- Covers the rear of a robot's tub, and lifts off with the middle cover, which is glued to its front edge.
- Datum: that glued edge, the centreline, and the tub's rim as height 0; plus is rearward.
- Tub: 202 mm wide outside, 197.2 mm inside.
- Top surface: 61 mm up, flush with the middle cover, which rests on the tub and carries 1 kg.
- Lugs: tops at 58 mm up, with M3 threads 43 mm to each side, at 111 and 149 mm.
- Corner housings, from 100 mm rearward, leave 186 mm between them.
- Computer: 85 x 56 mm, centred at 50 mm and 10 mm to the robot's right, top at 19 mm up. It gives off up to 15 W, and the warm air must get out.
- A spilt drink must not fall on it. The tub has drains at 92 mm, 20 mm to each side; the computer's tray ends at 89 mm.
- Five a year.

Warm air wants an opening over the computer, and a spill wants none. I make a window, 84 x 52 mm, and hang a chute under it. The chute's floor falls 8 mm over 56 mm and ends at 92 mm, past the tray and in line with the drains. Air leaves by the same way.

The deck is a shell in PLA, with a 3 mm top and 2.4 mm walls, printed on its top with supports under the chute. Moulding could not pay at five a year.

The front part is 202 mm wide and drops to the tub's rim. Tabs just inside the rim guide it, with 0.5 mm to spare because wide prints vary. Behind, a tongue 185.2 mm wide passes between the housings with 0.4 mm on each side.

A rib 9 mm deep stiffens the front edge and gives the glue its surface. Four M3 screws into the lugs hold it.

The model, in CadQuery:

```python
"""Rear deck. Its origin lies on the centreline, 130 mm behind the glued edge and 32 mm above the tub's rim.

STEER_Y, MIDDLE, WINDOW_Y and CHUTE_END count from 50 mm ahead of that edge, and heights (_Z) from 39 mm below the rim.
"""

import cadquery as cq

STEER_Y = 180
WALL = 2.4
PLAY = 0.2
M3_HOLE = 3.4
HALF_W = 101
MIDDLE = 50
RIM_Z = 39
DECK_Z = 100
INSIDE_X = HALF_W - WALL
PAD_X = 93
BAND = 60
PIVOT_Z = 71
LUG_SCREW_X = 43
LUG_SCREW_V = 19
DECK_T, DECK_LIP, DECK_EDGE_R, DECK_RIB = 3, 14, 3, 9
TAB_X = INSIDE_X - 0.5 - WALL / 2  # the covers' tabs stand 0.5 inside the tub's rim, as wide prints scatter
WINDOW_W, WINDOW_Y = 84, (80, 132)
DRIP_T = 1.2
CHUTE_END = 142
CHUTE_Z = (91, 83)


def block(width, y, z, x=0):
    """A box between two limits in y and z, centred on x."""
    return cq.Workplane("XY", origin=(x, y[0], z[0])).box(
        width, y[1] - y[0], z[1] - z[0], centered=(True, False, False)
    )


DECK_UNDER = DECK_Z - DECK_T - PIVOT_Z


def deck():
    """The deck's shell, about the origin: plate, tongue between the housings, lip and skirts."""
    top, rim, joint = DECK_Z - PIVOT_Z, RIM_Z - PIVOT_Z, MIDDLE - STEER_Y
    tongue_x, shoulder = PAD_X - 2 * PLAY, -BAND / 2 - 2.5
    tab = (joint + 58, joint + 68)
    tab_top = DECK_UNDER + 1
    body = (
        block(2 * HALF_W, (joint, shoulder), (rim, top))
        .union(block(2 * tongue_x, (shoulder, BAND / 2), (top - DECK_LIP, top)))
        .faces(">Z")
        .edges(">Y or <X or >X")
        .fillet(DECK_EDGE_R)
        .cut(block(2 * INSIDE_X, (joint - 5, shoulder - WALL), (rim - 5, DECK_UNDER)))
        .cut(block(2 * (tongue_x - WALL), (shoulder - WALL - 1, BAND / 2 - WALL), (rim - 5, DECK_UNDER)))
    )
    for side in (-1, 1):  # tabs inside the tub's rim
        body = body.union(block(WALL, tab, (rim - 3, tab_top), x=side * TAB_X))
        body = body.union(block(WALL, tab, (rim, tab_top), x=side * INSIDE_X))
    screws = (
        cq.Workplane("XY", origin=(0, 0, DECK_UNDER))
        .rarray(2 * LUG_SCREW_X, 2 * LUG_SCREW_V, 2, 2)
        .circle(M3_HOLE / 2)
        .extrude(DECK_T)
    )
    return body.cut(screws)


def make_rear_deck():
    joint, (start, end), spout = MIDDLE - STEER_Y, (y - STEER_Y for y in WINDOW_Y), CHUTE_END - STEER_Y
    high, low = (z - PIVOT_Z for z in CHUTE_Z)

    def chute(grow):
        return (
            cq.Workplane("YZ")
            .polyline([
                (start - 1.5 * grow, DECK_UNDER),
                (start + DECK_UNDER - high - grow / 2, high - grow),
                (spout, low - grow),
                (spout, DECK_UNDER),
            ])
            .close()
            .extrude(WINDOW_W / 2 + grow, both=True)
        )

    return (
        deck()
        .union(block(2 * INSIDE_X, (joint, joint + WALL), (DECK_UNDER - DECK_RIB, DECK_UNDER)))  # glued to the middle cover
        # A chute under the window leads drips past the computer, and lets its warm air out
        .union(chute(DRIP_T))
        .cut(chute(0))
        .union(block(WINDOW_W, (end, end + WALL), (DECK_UNDER - 2, DECK_UNDER)))
        .cut(block(WINDOW_W, (start, end), (DECK_UNDER, DECK_UNDER + DECK_T)))
    )


result = make_rear_deck()
```
